At the end of a robot arm, a servo rolls the gripper. This part joins the two and runs in the bearings that carry the gripper's weight.

Measure along the roll axis from the face of the servo's horn. The horn is 26 mm across, with four M2.5 threads on a 22 mm circle. Two 6807 bearings (35 × 47 × 7) lie side by side from 0.5 to 14.5 mm; their inner rings are 39 mm across. The bearing housing ends at 16.5 mm with a 43 mm opening. The gripper's back face sits at 23.5 mm. It has a 27.7 mm centring spigot, 2 mm long, and four M4 screws on a 44 mm circle, 25° above and below the horizontal.

The servo gives 9 N m at peak. The loaded gripper tilts the hub with about 7 N m. Dust gets everywhere. We make one a year.

Everything here must run true to one axis, so it is a turned part, in 6061-T6. The bearing seat and flange are turned first, then the recess and both bolt circles.

The journal is 34.98 mm, a sliding fit in the bearings, which are bonded to it. Behind them a 38.5 mm shoulder touches only the 39 mm inner rings. The 54 mm flange starts at 17.5 mm, 1 mm clear of the bearing housing, and is 6 mm thick, enough for the gripper's M4 threads.

A 28 mm recess from the gripper's side does two jobs: it centres the 27.7 mm spigot, and it lets the small screws reach the horn through a 4 mm floor. Their heads just fit inside it. At 9 N m each carries 9 / (4 × 0.011) = 205 N.

The recess leaves 3.5 mm of wall under the bearings. An 8 mm hole goes through the middle of the floor.

CAD program (FreeCAD, mm):

```python
"""Roll hub. z runs along the roll axis toward the gripper, from the wrist's pitch axis; the horn's face is at z = 88.5."""

import math
import FreeCAD as App
import Part
from FreeCAD import Vector

Z = Vector(0, 0, 1)
BOTH = (1, -1)


def sin(degrees):
    return math.sin(math.radians(degrees))


def cos(degrees):
    return math.cos(math.radians(degrees))


def ring(pcd, count, first=0):
    """Points on a bolt circle."""
    return [(pcd / 2 * cos(first + 360 * k / count), pcd / 2 * sin(first + 360 * k / count)) for k in range(count)]


def corners(a, b):
    """The four points at plus and minus a and b."""
    return [(i * a, j * b) for i in BOTH for j in BOTH]


CLEAR = {2.5: 2.9}  # ISO 273
BEARING_BORE, BEARING_WIDE = 35, 7  # 6807
FIT = 0.02  # off a shaft that slides into its hole, and off a seat that a bearing is pressed into
LEAD_IN = 0.5
ARM_WRIST = 112
YOKE_FRONT = 91
ROLL_CUP_SPIGOT_LONG = 2
SERVO_FRONT, SERVO_HORN_HIGH, SERVO_PCD = 86, 2.5, 22
FLANGE, FLANGE_THICK, SHOULDER = 54, 6, 38.5
BORE, FLOOR, CENTRE = 28, 4, 8
PCD, ANGLE = 44, 25
START = SERVO_FRONT + SERVO_HORN_HIGH
SCREWS = corners(PCD / 2 * cos(ANGLE), PCD / 2 * sin(ANGLE))


def revolved(profile):
    """A profile of (diameter, z) turned about z."""
    points = [Vector(d / 2, 0, z) for d, z in profile]
    face = Part.Face(Part.makePolygon(points + points[:1]))
    return face.revolve(Vector(0, 0, 0), Z, 360)


def stepped(steps, inside=False):
    """The (diameter, z) outline of a shaft or bore from steps (diameter, from, to), with a lead-in on each standing edge."""
    way, points = (-1 if inside else 1), []
    for k, (d, start, end) in enumerate(steps):
        for z, into, other in ((start, 1, k - 1), (end, -1, k + 1)):
            stands = not 0 <= other < len(steps) or way * (d - steps[other][0]) > 3 * LEAD_IN
            edge = [(d - way * 2 * LEAD_IN, z), (d, z + into * LEAD_IN)][::into]
            points += edge if stands and end - start > 2 * LEAD_IN else [(d, z)]
    return points


def drilled(d, points, z, depth):
    return [Part.makeCylinder(d / 2, depth, Vector(x, y, z), Z) for x, y in points]


ROLL_SEAT = YOKE_FRONT - ROLL_CUP_SPIGOT_LONG + 2 * BEARING_WIDE
FLANGE_AT = ARM_WRIST - FLANGE_THICK
outside = stepped([(BEARING_BORE - FIT, START, ROLL_SEAT), (SHOULDER, ROLL_SEAT, FLANGE_AT), (FLANGE, FLANGE_AT, ARM_WRIST)])
bore = stepped([(CENTRE, START, START + FLOOR), (BORE, START + FLOOR, ARM_WRIST)], inside=True)
HORN_SCREWS = ring(SERVO_PCD, 4)
horn_holes = drilled(CLEAR[2.5], HORN_SCREWS, START, FLOOR)
flange_holes = drilled(4, SCREWS, FLANGE_AT, FLANGE_THICK)  # tapped M4, through

result = revolved(outside + bore[::-1]).cut(horn_holes + flange_holes)
Part.show(result)
```
